- One of two opposed fingers of a miniature grasper that picks up pegs of 15 g.
- Both turn on one 1 mm steel pin in a fork 6.8 mm wide, each with half of that width. The fork's floor is 3.8 mm behind the pin's centre.
- Swing: 90° to each side of straight ahead, alone or with the other finger.
- Drive: one 0.25 mm aramid cord, fixed to this part at its middle. Its two runs arrive from behind, parallel to the straight finger, 3.01 mm to either side of the pin's centre. From the fork's mid-plane they lie 0.93 mm and 2.55 mm out, in this finger's half.
- Grip: 1 N at 12 mm from the pin, 3 N if a servo stalls.
- When shut, the fingers meet on the plane through the pin.
- 10 a year.

Both fingers can be one piece if the hub fills half the fork and the finger spans both halves. The hub runs from 0.1 to 3.2 mm off the mid-plane, which leaves 0.2 mm to the other hub and to the cheek. At 3.49 mm radius it clears the floor by 0.3 mm.

Each run has its own groove, in its own plane, so the cord arrives without a side bend. The inner groove tunnels under the finger's root and the outer one passes beside it. A 1 mm pocket joins them, where the cord is knotted and glued.

That tunnel makes the root the weak point. About 1.5 x 2 mm remains: 1 x 8.6 / (1.5 x 2² / 6) = 9 MPa in a grip, and 26 MPa if a servo stalls. Common printing resins break at 50 MPa or more. A 2 mm blend joins gripping face and hub, and a bevel beside the root clears the other finger's blend.

The finger reaches 14 mm from the pin and tapers from 5 mm at its shoulder to 3 mm, with six shallow teeth. It is printed in resin, tip down, so that supports stay off most of the hub. The rim outside the outer groove, 0.4 mm thick, starts loose that way up: it needs a fine support, trimmed flush afterwards. The bore, drawn as printed, is then drilled to 1.05 mm.

CAD program (CadQuery, mm):

```python
"""Jaw. About the pin, which lies along x; the gripping face is y = 0. Both jaws are this piece. The cords arrive through legs, thin tubes that end behind the fork."""

import math
import cadquery as cq

PAIR_ANGLES = (0, 120, 240)
SEATS = [(angle, side) for angle in PAIR_ANGLES for side in (-1, 1)]
TIP_RADIUS = 3.6
TIP_SPREAD = 15
FORK_ANGLE = 60                     # the fork's turn from the legs' pattern
FORK_WIDE = 6.8
CORD_D = 0.25                       # pre-stretched aramid
PIN_HOLE = 1.03
JAW_PLAY = 0.2
GROOVE_DEEP, GROOVE_MOUTH, GROOVE_ROOT = 0.6, 0.6, 0.3
TUNNEL_HIGH, KNOT_HOLE, KNOT_RADIUS = 0.8, 1, 2.55          # the cord's way under the jaw's root, and its knot's pocket
ROOT_WIDE, ROOT_END, NECK_WIDE, NECK_AT = 4.4, 3.8, 2.4, 4.6
ROOT_BLEND, TUNNEL_CORNER = 2, 0.2  # a grip stretches the root: the gripping face blends into the hub, and the tunnel's roof is rounded
BLEND_RELIEF = 0.7                  # beside its root, each jaw is bevelled to clear the other's blend
SHOULDER_WIDE, SHOULDER_FROM, SHOULDER_TO = 5, 5.5, 7.6
JAW_LONG, JAW_TIP_WIDE, JAW_EDGE = 14, 3, 0.4
JAW_HIGH, JAW_TIP_HIGH = 2, 1.2
TEETH, TOOTH_PITCH, TOOTH_DEEP = 6, 1, 0.15
CORD_LEGS = (1, 2, 4, 5)            # the four legs that carry a cord


def round_axis(radius, angle):
    """A point on a circle, at an angle from y toward -x."""
    return cq.Vector(-radius * math.sin(math.radians(angle)), radius * math.cos(math.radians(angle)))


def tip_socket(angle, side):
    """Where a leg ends behind the fork: x from the fork's mid-plane, y from the centre of the legs' circle."""
    return round_axis(TIP_RADIUS, angle + side * (60 - TIP_SPREAD) - FORK_ANGLE)


INNER_LEG, OUTER_LEG = (tip_socket(*SEATS[k]) for k in (CORD_LEGS[0], CORD_LEGS[-1]))
CORD_RADIUS = (INNER_LEG.y - OUTER_LEG.y) / 2
GROOVE_RADIUS = CORD_RADIUS - CORD_D / 2

hub_from, hub_to, hub_radius = JAW_PLAY / 2, FORK_WIDE / 2 - JAW_PLAY, GROOVE_RADIUS + GROOVE_DEEP
edge = [(ROOT_WIDE / 2, ROOT_END), (NECK_WIDE / 2, NECK_AT), (SHOULDER_WIDE / 2, SHOULDER_FROM), (SHOULDER_WIDE / 2, SHOULDER_TO), (JAW_TIP_WIDE / 2, JAW_LONG)]

plan = (
    cq.Sketch()
    .polygon([(hub_from, ROOT_END), (hub_from, 0), (ROOT_WIDE / 2, 0), *edge, *[(-x, z) for x, z in reversed(edge)], (hub_from, ROOT_END)])
    .vertices(cq.selectors.BoxSelector((-SHOULDER_WIDE, ROOT_END + 0.1, -1), (SHOULDER_WIDE, SHOULDER_TO - 0.1, 1)))
    .fillet(2 * JAW_EDGE)
)
side = (
    cq.Workplane("YZ")
    .polyline([(0, 0), (JAW_HIGH, 0), (JAW_HIGH, SHOULDER_TO), (JAW_TIP_HIGH, JAW_LONG), (0, JAW_LONG)])
    .close()
    .extrude(hub_to, both=True)
    .union(cq.Workplane("YZ").circle(hub_radius).extrude(hub_to, both=True))
    .edges(cq.selectors.NearestToPointSelector((0, 0, hub_radius)))
    .fillet(ROOT_BLEND)
)
jaw = (
    cq.Workplane("XZ")
    .placeSketch(plan)
    .extrude(JAW_HIGH, both=True)
    .intersect(side)
    .edges()
    .filter(lambda e: e.BoundingBox().ymin > 0.1 and e.Center().z > SHOULDER_TO + 0.1)
    .fillet(JAW_EDGE)
)

relief = (
    cq.Workplane("YZ", origin=(hub_from, 0, 0))
    .polyline([(-JAW_HIGH, ROOT_END), (BLEND_RELIEF, ROOT_END), (0, SHOULDER_FROM), (-JAW_HIGH, SHOULDER_FROM)])
    .close()
    .extrude(-hub_to)
)
hub = cq.Workplane("YZ", origin=(hub_from, 0, 0)).circle(hub_radius).extrude(hub_to - hub_from)
jaw = jaw.cut(relief).union(hub)

groove = [(-GROOVE_ROOT / 2, 0), (GROOVE_ROOT / 2, 0), (GROOVE_MOUTH / 2, TUNNEL_HIGH), (-GROOVE_MOUTH / 2, TUNNEL_HIGH), (-GROOVE_ROOT / 2, 0)]
grooves = (
    cq.Sketch()
    .push([(leg.x, GROOVE_RADIUS) for leg in (INNER_LEG, OUTER_LEG)])
    .polygon(groove)
    .reset()
    .vertices(">Y")
    .fillet(TUNNEL_CORNER)
)
jaw = jaw.cut(cq.Workplane("XY").placeSketch(grooves).revolve(360, (0, 0, 0), (1, 0, 0)))

teeth = (
    cq.Workplane("YZ")
    .pushPoints([(0, JAW_LONG - (k + 1) * TOOTH_PITCH) for k in range(TEETH)])
    .polygon(4, 2 * TOOTH_DEEP)
    .extrude(hub_to, both=True)
)
# joins the two grooves; the cord's middle is knotted and glued in it
knot_hole = cq.Workplane("YZ").center(0, KNOT_RADIUS).circle(KNOT_HOLE / 2).extrude(hub_to, both=True)
pin_hole = cq.Workplane("YZ").circle(PIN_HOLE / 2).extrude(FORK_WIDE, both=True)

result = jaw.cut(teeth).cut(knot_hole).cut(pin_hole)
```
